Users of a microplate reader change its filter cube through a door that folds down to level. Design the door. Datum: x from the middle, y up from the bench, z forward from the case seam; mm.

- The face continues the case's bow: radius 640 across, 1300 upward, crest at y 184, z 40.
- Room: side rims at x ±87.5, pads that hold the door sideways at x ±86.7 (y 108 to 116, up to z 31), lower door's edge at y 99, status light from y 283.
- Hinge: two 4 mm pins at y 112, z 28.5. It opens 90°, and goes 1° inward to unlatch.
- Two stays, 3 thick, at x ±82.3, each on two 2 mm pins at y 123 and 148, z 27.2.
- Load: 30 N on the open door's end, 157 from the hinge. Each stay then takes 104 N, 22.6 above the hinge.
- Latch strike with 2.9 screw thread: x 0, y 250, seat at z 25.
- Magnet 5 x 3 at x 30, y 250, for a switch at z 14.5 behind a panel whose front is at z 17.
- 70% ethanol. Yearly need: 1,000.

A face bowed both ways, with hinge, stay and latch seats behind it, suits injection moulding. PC-ABS is tough enough for a door that people lean on. It is a shell with 2.5 mm walls, open at the back, 173 mm wide and 166 mm high.

The stays carry the load, so they get the strongest places. A 1.8 mm rib stands beside each side wall, 3.3 mm away, and the 3 mm stay fits between. Every pin is held on both sides of the stay. The stay's 104 N acts 21.3 mm off its pins, which are 25 mm apart: 89 N as a couple and 52 N direct, together 103 N a pin. Over 4.3 mm of plastic that presses with 103 / (2 x 4.3) = 12 MPa on average. The pin holes are drilled after moulding.

The magnet's boss reaches 5 mm out of the back, to bring it within 5.5 mm of the switch. When the door is pushed in to unlatch, 0.5 mm is left to the panel. Dimples 0.5 mm deep pattern the face.

The model, in CadQuery:

```python
"""Filter door."""

import math
import cadquery as cq

PILOT = 2.3  # for 2.9 screws in plastic
GLUE = 0.1
WIDTH = 320
BOTTOM = 18
TOP = 350
MID = (BOTTOM + TOP) / 2
BULGE, BOW_ACROSS, BOW_UP = 40, 640, 1300
WALL = 2.5
DRAFT = 1
DOOR_EDGE = 1.2
ROOT = 0.6
DOOR_W, DOOR_R = 173, 18
FILTER_YS, FILTER_Z, FILTER_AXIS = (103, 269), 25, (112, 28.5)
PIN_D, RIB_X, RIB_T, RIB_END = 4, 79.8, 1.8, 156  # filter door hinge
STAY_PINS = [(u, -1.3) for u in (11, 36)]
DOOR_MAGNET = (5, 3)
DOOR_SWITCHES = [(30, 250), (81.3, 76)]
SENSED_Z = 20
LATCH_Y = 250
DIMPLE, DIMPLE_PITCH, DIMPLE_TOP, DIMPLE_COLUMNS = (3.3, 3.1, 0.5), (3.5, 3.3), 239, range(-23, 24)
DIMPLE_ROWS = [(10, 13), (4,), (), (), (8,), (2, 10), (), (1,), (6, 13), (8,), (), (2, 4, 10), (11, 13), (), (6,), (1,),
               (4, 8, 13), (2, 11), (6,), (1, 8), (), (4, 7, 10, 13), (2, 8, 12), (0, 5, 10), (2, 7, 11, 13), (0, 4, 9),
               (1, 3, 6, 8, 11), (0, 5, 9, 12), (2, 4, 7, 10, 13), (1, 3, 6, 9, 11), (0, 2, 4, 8, 10, 12)]


def bow(inset=0):
    """All that lies behind the front's doubly curved face, or inset behind it."""
    x, low = WIDTH / 2 + 50, -75
    shoulder = BULGE - BOW_ACROSS + math.sqrt((BOW_ACROSS - inset) ** 2 - x ** 2)
    axis_z = BULGE - BOW_UP
    return (
        cq.Workplane("XZ", origin=(0, MID, 0))
        .moveTo(-x, low)
        .lineTo(-x, shoulder)
        .threePointArc((0, BULGE - inset), (x, shoulder))
        .lineTo(x, low)
        .close()
        .revolve(22, (0, axis_z), (1, axis_z))
        .rotate((0, MID, axis_z), (1, MID, axis_z), -11)
    )


def on_face(x, y):
    """The place on the front's face at x, y, square to it."""
    across = math.asin(x / BOW_ACROSS)
    radius = BOW_UP - BOW_ACROSS * (1 - math.cos(across))
    up = math.asin((y - MID) / radius)
    return (
        cq.Location((x, y, BULGE - BOW_UP + radius * math.cos(up)))
        * cq.Location((0, 0, 0), (1, 0, 0), -math.degrees(up))
        * cq.Location((0, 0, 0), (0, 1, 0), math.degrees(across))
    )


def filter_door(inset, edge):
    """A drafted body from FILTER_Z up to the front's face, with its edge rounded."""
    y0, y1 = FILTER_YS
    outline = (
        cq.Sketch()
        .rect(DOOR_W - 2 * inset, y1 - y0 - 2 * inset)
        .vertices("<Y")
        .fillet(max(2.5 - inset, 1))
        .reset()
        .vertices(">Y")
        .fillet(DOOR_R - inset)
        .reset()
    )
    return (
        cq.Workplane("XY", origin=(0, (y0 + y1) / 2, FILTER_Z))
        .placeSketch(outline)
        .extrude(BULGE + 2 - FILTER_Z, taper=DRAFT)
        .intersect(bow(inset))
        .faces("%TORUS")
        .edges()
        .fillet(edge)
    )


def cone(d, x, y, z0, z1, draft):
    """A round peg from z0 to z1 that narrows on the way."""
    height = abs(z1 - z0)
    return cq.Solid.makeCone(
        d / 2,
        d / 2 - height * math.tan(math.radians(draft)),
        height,
        cq.Vector(x, y, z0),
        cq.Vector(0, 0, 1 if z1 > z0 else -1),
    )


STAY_HOLES = [(FILTER_AXIS[0] + u, FILTER_AXIS[1] + v) for u, v in STAY_PINS]

part = filter_door(0, DOOR_EDGE).cut(filter_door(WALL, ROOT))

# a rib and the side wall carry each pin, and the stay between them
rib_y0 = FILTER_YS[0] + WALL - 1
rib_l = RIB_END - rib_y0
rib_h = BULGE + 2 - FILTER_Z
rib_growth = 2 * rib_h * math.tan(math.radians(DRAFT / 2))
for side in (-1, 1):
    rib = (
        cq.Workplane("XY", origin=(side * RIB_X, (rib_y0 + RIB_END) / 2, FILTER_Z))
        .rect(RIB_T, rib_l)
        .workplane(offset=rib_h)
        .rect(RIB_T + rib_growth, rib_l + rib_growth)
        .loft(ruled=True)
        .intersect(bow(WALL / 2))
    )
    wall = cq.Workplane("YZ", origin=(side * DOOR_W / 2, 0, 0))
    pin_hole = wall.pushPoints([FILTER_AXIS]).circle((PIN_D + 0.05) / 2).extrude(-side * 9.5, combine=False)
    stay_holes = wall.pushPoints(STAY_HOLES).circle(2.05 / 2).extrude(-side * 9.5, combine=False)
    part = part.union(rib).cut(pin_hole).cut(stay_holes)

# boss of the switch's magnet
x, y = DOOR_SWITCHES[0]
top = on_face(x, y).toTuple()[0][2] - WALL
magnet_hole = (
    cq.Workplane("XY", origin=(x, y, SENSED_Z))
    .circle((DOOR_MAGNET[0] + GLUE) / 2)
    .extrude(DOOR_MAGNET[1])
)
part = (
    part.union(cone(DOOR_MAGNET[0] + 3.2, x, y, top + 1, SENSED_Z, DRAFT / 2))
    .cut(cone(DOOR_MAGNET[0] - 0.8, x, y, SENSED_Z, top, DRAFT / 2))
    .cut(magnet_hole)
)

# boss of the strike
top = on_face(0, LATCH_Y).toTuple()[0][2] - WALL
part = (
    part.union(cone(6.5, 0, LATCH_Y, top + 1, FILTER_Z, DRAFT))
    .cut(cone(PILOT + 0.1, 0, LATCH_Y, FILTER_Z, top, DRAFT / 2))
)

# dimples
w, h, deep = DIMPLE
places = []
for row in range(60):
    y = DIMPLE_TOP - row * DIMPLE_PITCH[1]
    if not FILTER_YS[0] + h < y < FILTER_YS[1] - h:
        continue
    for column in DIMPLE_COLUMNS:
        there = column % 14 in DIMPLE_ROWS[row] if row < len(DIMPLE_ROWS) else (column + row) % 2 == 0
        if there:
            places.append(on_face(column * DIMPLE_PITCH[0], y))
dimple = (
    cq.Workplane("XY")
    .wedge(w, deep + 0.01, h, 0.4, h / 2, w - 0.4, h / 2)
    .rotate((0, 0, 0), (1, 0, 0), -90)
    .translate((0, 0, (0.01 - deep) / 2))
    .val()
)
dimples = cq.Workplane("XY").newObject([dimple.moved(place) for place in places])

result = part.cut(dimples)
```
